A mini drone lands on four feet, one under each motor. Datum: motor axis on the ground; x away from the body's hinge, z up; mm.

- The motor sits in a round cup whose underside is at z 5. A band round the cup, radius 4.2, ends in a ledge at z 10; above that the cup's radius is 3.7, but for two ribs 2.6 wide, at +y and −y, that run on up at radius 4.1. The arm, 3.8 wide, joins the cup on the −x side.
- The motor can is 6 across and a press fit in the cup, with its lower rim at z 5.2. It must be held up against its stops.
- Two 0.5 leads leave the can's bottom and turn toward −x into a channel 1.4 wide. They must be covered.
- Landing knock: 15 N upward.
- With the drone folded, the body is close by: stay within 5 of the axis.
- It goes on by hand, without tools or glue, and stays on.
- Mould faces that shut over more than 2.5 lean 3°.
- 800,000 a year.

Going on by hand and staying on means a snap fit, and PA6 stands the bending and the landings. The foot is moulded in one piece.

Three clips, 38° wide, rise from a flange of radius 4.9. One points along +x and the others lie 120° to each side, so the −x side stays free for the leads. Their barbs catch 0.4 mm over the ledge, with 0.2 mm of room in height so that every foot clicks in. The clips' roots pinch the band by 0.02 mm, which takes out the rattle. Windows under the barbs let blades of the mould form them without a slide, and lean 3°.

Three pips reach z 5.24, so they crush by 0.04 mm and press the can upward as the foot is pushed home. The barbs' room lets the foot settle by more than that afterwards, so it's the cup's grip that then holds the can against its stops.

The leg is hollow, with 0.7 mm walls, and gives the leads room to turn. It narrows to a 3.8 mm square sole, set 0.8 mm outward.

The leads leave the leg on the −x side. A plain notch there, open outside and below, would leave nearly 3 mm of each bare between leg and cup, so they run in a trough with 0.7 mm walls, open only at the top. Its end is rounded to radius 4.8, since square corners would pass the limit of 5. The leads are bent up into their channel first, and the trough closes round them as the foot is pushed on.

The part in CadQuery (millimetres):

```python
"""Foot."""

import math
import cadquery as cq

DRAFT = 0.6  # ribs and pockets
SHUT_OFF = 3  # where a blade of the mould shuts on its other half
FLOOR = 1.05
CHANNEL_W = 1.4
BAND_R, BAND_TOP, GRIP_ARC = 4.2, 10, 14
MOTOR_D = 6
MOTOR_L = 15
MOTOR_TOP, CUP_Z = 20.2, 5  # the can's front face and the cup's underside
FOOT_R, FOOT_WALL, SOLE, SOLE_SHIFT = 4.9, 0.7, 3.8, 0.8
CLIP_ARC, HOOK_W, HOOK_H, HOOK = 38, 1.2, 0.9, 0.44
HOOK_ROOM = 0.2  # between the barbs and the band when the foot is home, so that every foot clicks in
CLIP_GRIP = 0.02  # the clips' roots pinch the band, so that the foot stays home
PIP_CRUSH = 0.04  # as it is pushed home, the foot presses the can up against its stops
HOOK_Z = BAND_TOP + HOOK_ROOM


def tan(degrees):
    return math.tan(math.radians(degrees))


def outline(x, side, r, z, grow=0.0):
    """A square with round corners about x at height z, grown all round."""
    core = side - 2 * r
    return cq.Workplane("XY", origin=(x, 0, z)).rect(core, core).offset2D(r + grow).val()


def rib(x0, x1, y0, y1, z0, z1, draft=DRAFT):
    """A square-cornered block from z0 to z1, narrowing by the draft."""
    less = 2 * abs(z1 - z0) * tan(draft)
    return (
        cq.Workplane("XY", origin=((x0 + x1) / 2, (y0 + y1) / 2, z0))
        .rect(abs(x1 - x0), abs(y1 - y0))
        .workplane(offset=z1 - z0)
        .rect(abs(x1 - x0) - less, abs(y1 - y0) - less)
        .loft(ruled=True)
    )


def turned(*profile, arc=360):
    """Points (r, z) revolved about z; less than a turn lies evenly about +x."""
    return (
        cq.Workplane("XZ")
        .polyline(profile)
        .close()
        .revolve(arc, (0, 0, 0), (0, 1, 0))
        .rotate((0, 0, 0), (0, 0, 1), -arc / 2)
    )


def peg(d, z0, z1, draft=0.0, lead=0.0):
    """A round pin from its root at z0 to its tip at z1, with a lead-in there."""
    tip, back = d / 2 - abs(z1 - z0) * tan(draft), math.copysign(lead, z1 - z0)
    return turned((0, z0), (d / 2, z0), *([(tip, z1 - back)] if lead else []), (tip - lead, z1), (0, z1))


def leg(wall=0.0):
    """The foot's leg, which leans outward; with a wall, the room in it."""
    sole = outline(SOLE_SHIFT, SOLE, 1.3, wall, -wall)
    top = outline(0, 2 * 2.95, 2.7, CUP_Z, -wall)
    return cq.Workplane(obj=cq.Solid.makeLoft([sole, top], True))


def lead_trough(wall=0.0):
    """Covers the leads between leg and cup, and ends just inside the flange's edge; with a wall, the room in it."""
    half, low = CHANNEL_W / 2 + 0.4 + FOOT_WALL - wall, 2.2 - FOOT_WALL + wall
    return peg(2 * (FOOT_R - 0.1 - wall), CUP_Z, low, DRAFT).intersect(
        rib(-FOOT_R - 0.5, 0, -half, half, CUP_Z, low)
    )


def hook_window():
    """The way of the blade that forms a barb's underside: it follows the clip, and leans on its three free sides."""
    low, inner = CUP_Z - 1.5, BAND_R - 0.95
    lean = (HOOK_Z - low) * tan(SHUT_OFF)
    return turned(
        (inner - lean, low), (BAND_R + 0.1, low), (BAND_R + 0.04, HOOK_Z), (inner, HOOK_Z), arc=2 * CLIP_ARC
    ).intersect(rib(0, FOOT_R, -HOOK_W / 2 - lean, HOOK_W / 2 + lean, low, HOOK_Z, SHUT_OFF))


def barb():
    """Square underneath, with a ramp on top that the band pushes aside."""
    tip, nose = HOOK_Z + HOOK_H, BAND_R - HOOK - 0.03
    return turned(
        (nose, HOOK_Z), (BAND_R + 0.3, HOOK_Z), (BAND_R + 0.3, tip), (BAND_R + 0.04, tip), (nose, HOOK_Z + 0.15),
        arc=CLIP_ARC,
    ).intersect(rib(0, FOOT_R, -HOOK_W / 2, HOOK_W / 2, HOOK_Z, tip))


tip, r, pip = HOOK_Z + HOOK_H, BAND_R + 0.04, MOTOR_TOP - MOTOR_L + PIP_CRUSH
foot = (
    leg()
    .faces("<Z")
    .edges()
    .fillet(0.6)
    .union(peg(2 * FOOT_R, CUP_Z, CUP_Z - FLOOR, 3, 0.3))
    .union(lead_trough())
    .cut(leg(FOOT_WALL))
    .cut(lead_trough(FOOT_WALL))
)

clip = turned(
    (BAND_R - CLIP_GRIP, CUP_Z), (FOOT_R, CUP_Z), (FOOT_R - 0.08, tip), (r, tip), arc=CLIP_ARC
)
# Pips that crush under the can's rim
rim_pip = turned(
    (MOTOR_D / 2 - 0.6, CUP_Z), (MOTOR_D / 2 - 0.1, CUP_Z), (MOTOR_D / 2 - 0.15, pip), (MOTOR_D / 2 - 0.5, pip),
    arc=GRIP_ARC,
)
for angle in (0, 120, 240):
    turn = ((0, 0, 0), (0, 0, 1), angle)
    foot = (
        foot.union(clip.rotate(*turn))
        .union(barb().rotate(*turn))
        .cut(hook_window().rotate(*turn))
        .union(rim_pip.rotate(*turn))
    )

result = foot
```
